A toothed driver for the hip joints of a small walking robot. A servo's pinion turns it, and it turns the joint through a pin. The same part serves two joints in each leg, so 480 are needed a year.

- Joint pin: 3 mm.
- Drive pin: 2.5 mm, parallel, 9 mm from the joint pin. At mid travel the pinion lies on the opposite side.
- Pinion: 20 teeth, module 0.8, 20° pressure angle, 3 mm wide, on centres of 20.95 mm. The joint turns at 1 : 1.6.
- Travel: 88° from stop to stop.
- Torque at the joint: up to 0.81 N m.
- It runs in a slot between the faces that hold the drive pin, 3 mm wide at the tighter joint.
- Beside it is a ball bearing. Only the inner ring, 5.2 mm across, may be touched.
- Indoors, dry, some dust, no regular greasing.

A ratio of 1.6 to a 20-tooth pinion means 32 teeth on a full wheel, but 88° of travel uses only part of it. Ten teeth span 112°, which leaves about one tooth spare at each end. The rest of the wheel is cut away, and a tapered tail takes the drive pin.

The blank is laser-cut from 3 mm sheet of 7075 aluminium. One milling set-up faces it to 2.7 mm round a collar and finishes both holes. The collar is 4.4 mm across and 0.3 mm high, so it bears on the bearing's inner ring and holds the rest clear. The teeth are hobbed on that same bore, which keeps them true to the joint. The tail reaches 12 mm from the bore's centre and the root circle 11.8 mm, so the hob nicks the tail's end by 0.2 mm; 1.55 mm of metal stays there outside the drive pin. Hard anodising gives them a wearing surface without grease. Both holes are plugged for it: a coat 0.03 mm thick grows outward by half, which would close them by 0.03 mm and keep the joint pin out.

At 0.81 N m the drive pin pushes with 0.81 / 0.009 = 90 N, or 13 MPa on 2.5 × 2.7 mm of hole. Each finished tooth is thinned by 0.03 mm for backlash. The coat adds 0.015 mm to each flank, which would use that up, so the teeth are hobbed 0.06 mm thin.

The part in FreeCAD (millimetres):

```python
"""Sector. The collar faces the servo's case, and at the joint with a bearing beside the sector it bears on the inner ring."""

import math
import FreeCAD as App
import Part
from FreeCAD import Vector

MODULE, PRESSURE_ANGLE, BACKLASH = 0.8, 20, 0.03  # each wheel's teeth are thinned so much
WHEEL_TEETH = 32
SECTOR_TEETH = 10
SECTOR_Z = (0.75, 3.45)
SECTOR_SHEET = 3
SECTOR_HUB = 4.5
DRIVE_ARM = 9
DRIVE_EYE = 3
SECTOR_LEAD = 0.1
PIN_D = 3
LEVER_PIN_D = 2.5
COLLAR_D = 4.4


def sin(angle):
    return math.sin(math.radians(angle))


def cos(angle):
    return math.cos(math.radians(angle))


def leg_of(radius, x):
    """The other leg of a right triangle: a ball's radius at x from its centre."""
    return math.sqrt(round(radius**2 - x**2, 9))


def round_z(d, z, x=0, y=0):
    return Part.makeCylinder(d / 2, z[1] - z[0], Vector(x, y, z[0]))


def outline(runs):
    """A face from runs of points: three make an arc. Gaps between runs are closed by lines."""
    edges = []
    for run, following in zip(runs, [*runs[1:], runs[0]]):
        p = [Vector(x, y, 0) for x, y in run]
        if len(p) == 3:
            edges.append(Part.Arc(*p).toShape())
        start = Vector(*following[0], 0)
        if (p[-1] - start).Length > 1e-6:
            edges.append(Part.LineSegment(p[-1], start).toShape())
    return Part.Face(Part.Wire(edges))


def corners(*points):
    return [[p] for p in points]


def funnel(d, depth, place, lead):
    """A hole that goes down from its mouth at place, with a lead-in."""
    points = [(0, 0.5), (d / 2 + lead, 0.5), (d / 2 + lead, 0), (d / 2, -lead), (d / 2, -depth), (0, -depth), (0, 0.5)]
    profile = Part.Face(Part.makePolygon([Vector(r, 0, z) for r, z in points]))
    return profile.revolve(Vector(0, 0, 0), Vector(0, 0, 1), 360).translated(place)


def polar(radius, angle):
    return radius * cos(angle), radius * sin(angle)


def tip_radius(teeth):
    return MODULE * (teeth / 2 + 1)


def tooth_runs(teeth, middles):
    """Involute teeth of a wheel about z, each with its middle at one of these angles."""
    pitch = MODULE * teeth / 2
    root, base, tip = pitch - 1.25 * MODULE, pitch * cos(PRESSURE_ANGLE), tip_radius(teeth)

    def involute(r):
        return math.degrees(leg_of(r, base) / base - math.acos(base / r))

    def half(r):
        return 90 / teeth - math.degrees(BACKLASH / 2 / pitch) + involute(pitch) - involute(max(r, base))

    flank, runs = (base + 0.05, pitch, tip), []
    for middle in middles:
        runs += [
            [polar(root, middle - half(root))],
            [polar(r, middle - half(r)) for r in flank],
            [polar(r, middle + half(r)) for r in reversed(flank)],
            [polar(root, middle + half(root))],
        ]
    return runs


SECTOR_T, SECTOR_FAN = SECTOR_Z[1] - SECTOR_Z[0], 180 * SECTOR_TEETH / WHEEL_TEETH


def sector_outline(rim):
    """The fan lies toward -x, with this rim; the tail with the drive pin's eye toward +x."""
    root = tip_radius(WHEEL_TEETH) - 2.25 * MODULE
    lean = math.degrees(math.acos((SECTOR_HUB - DRIVE_EYE) / DRIVE_ARM))
    (hub_x, hub_y), (eye_x, eye_y), (fan_x, fan_y) = polar(SECTOR_HUB, lean), polar(DRIVE_EYE, lean), polar(root, 180 - SECTOR_FAN)
    return outline([
        [(DRIVE_ARM + eye_x, -eye_y), (DRIVE_ARM + DRIVE_EYE, 0), (DRIVE_ARM + eye_x, eye_y)],
        *corners((hub_x, hub_y), (fan_x, fan_y)),
        *rim,
        *corners((fan_x, -fan_y), (hub_x, -hub_y)),
    ])


rim = tooth_runs(WHEEL_TEETH, [180 - SECTOR_FAN + 360 / WHEEL_TEETH * (k + 0.5) for k in range(SECTOR_TEETH)])
sector = sector_outline(rim).extrude(Vector(0, 0, SECTOR_T))
sector = sector.fuse(round_z(COLLAR_D, (SECTOR_T, SECTOR_SHEET))).removeSplitter()
for x, d, z in ((0, PIN_D, SECTOR_SHEET), (DRIVE_ARM, LEVER_PIN_D, SECTOR_T)):
    sector = sector.cut(funnel(d, z, Vector(x, 0, z), SECTOR_LEAD))

result = sector
Part.show(result)
```
